In a lock cylinder the key's tip has to push a coupling slider forwards through a spring, so that the key can finish its stroke even if the slider is held up. Design the piece between key and slider. Datum: the key's tip when home, measuring away from the key, mm. The piece slides 2 mm in a Ø6 guide. The slider is 4 long with a Ø2.2 bore and must rest 4.4 to 8.4 from the datum. The spring between is 3.4 outside, 2.9 inside and 3.6 long when fitted. A bought E-clip, DIN 6799 size 1.5, 0.4 thick, stops the slider from behind. A return spring, 2.6 inside, bears on that clip, and its pocket leaves free length to 18.5. Forces are a few newtons; everything is greased. 200,000 a year.

It is a small headed pin, so I turn it from brass bar in one chucking. The head is Ø5.8, with 0.2 mm of play in the guide, and 0.8 mm thick; it takes the key's tip in front and the overtravel spring behind.

The stem is Ø2 and passes through the slider's bore with 0.2 mm of play. Head, spring and slider add up to 0.8 + 3.6 + 4 = 8.4 mm, so the E-clip's groove begins there: Ø1.5 and 0.45 mm wide for the 0.4 mm clip.

I carry the stem on to 11.5 mm overall. The tail beyond the groove, about 2.6 mm, keeps the return spring centred, and a 0.2 mm chamfer helps slider and spring on. The groove is cut while the rest of the stem is still thick, since a Ø2 stem would bend away from the tool.

CAD program (CadQuery, mm):

```python
"""Pusher. The key's tip is at Z = 0, and the piece runs away from the key toward -Z.

Sizes named _X are counted from the middle of the lock's cam toward the key.
"""

import cadquery as cq

FACE_X = 36
HUB_D = 5.8
SLIDER_X = 0.1
STEM_D, PUSHER_L, PUSHER_HEAD_T, STEM_CHAMFER = 2, 11.5, 0.8, 0.2
E_CLIP_BORE = 1.5
E_GROOVE_W = 0.45
BLADE_L = 27.5
KEY_TIP_X = FACE_X - BLADE_L

# groove for the E-clip
groove = (
    cq.Workplane("XY")
    .workplane(offset=SLIDER_X - KEY_TIP_X)
    .circle(STEM_D)
    .circle(E_CLIP_BORE / 2)
    .extrude(-E_GROOVE_W)
)

pusher = (
    cq.Workplane("XY")
    .circle(HUB_D / 2)
    .extrude(-PUSHER_HEAD_T)
    .union(cq.Workplane("XY").circle(STEM_D / 2).extrude(-PUSHER_L))
    .faces("<Z")
    .edges()
    .chamfer(STEM_CHAMFER)
    .cut(groove)
)

result = pusher
```
